Each of an aircraft's four control surfaces needs a lever for its pushrod. With the hinge axis as datum, the rod's ball joint must sit 20 mm out, square to the surface, on an M3 screw; the surface is a wooden strip 10.5 or 14.1 mm thick at the hinge, with a round-ended slot 3.175 mm wide that runs from 3.4 to 22.6 mm behind the axis. The servo can stall at 2.1 N m on an arm of 20 mm, so the rod pushes or pulls with 105 N while the surface swings up to 25° each way, outdoors; 160 levers are needed a year.

The slot asks for a flat plate, so the lever is laser-cut from 3.04 mm 6061-T6, which leaves a thin glue line on each side. No bend is needed.

Its tang runs from 5 to 21 mm behind the hinge, between the slot's round ends, and goes 1.5 mm past the hinge axis, so both thicknesses of strip hold it well. From there the plate leans forward to bring the eye exactly over the axis; only there do equal arms make a true parallelogram.

The eye is 9 mm across and tapped M3, which leaves 3 mm of metal round the thread and needs no nut. Where the plate is 16 mm wide, 8 mm from the axis, the rod's force makes 105 × 12 = 1.3 N m, about 10 MPa. Stiffness and bonding area set the size, not strength.

The part in FreeCAD (millimetres):

```python
"""Horn. y runs from the hinge to the eye, which is tapped M3 for the ball."""

import FreeCAD as App
import Part
from FreeCAD import Vector

PLATE = 3.04
ARM, HORN_TANG = 20, (5, 21)  # servo arms and horns are equally long


def holes(points, d):
    return [Part.makeCylinder(d / 2, PLATE, Vector(x, y, -PLATE / 2)) for x, y in points]


front, back = HORN_TANG
eye = Part.makeCylinder(4.5, PLATE, Vector(0, ARM, -PLATE / 2))
outline = [(front, -1.5), (back, -1.5), (back, 8), (3.2, ARM + 3.1), (-3.4, ARM - 2.9), (front, 8)]
points = [Vector(x, y, -PLATE / 2) for x, y in outline]
tang = Part.Face(Part.makePolygon(points + points[:1])).extrude(Vector(0, 0, PLATE))
horn = eye.fuse(tang).removeSplitter()
horn = horn.cut(holes([(0, ARM)], 3))

result = horn
Part.show(result)
```
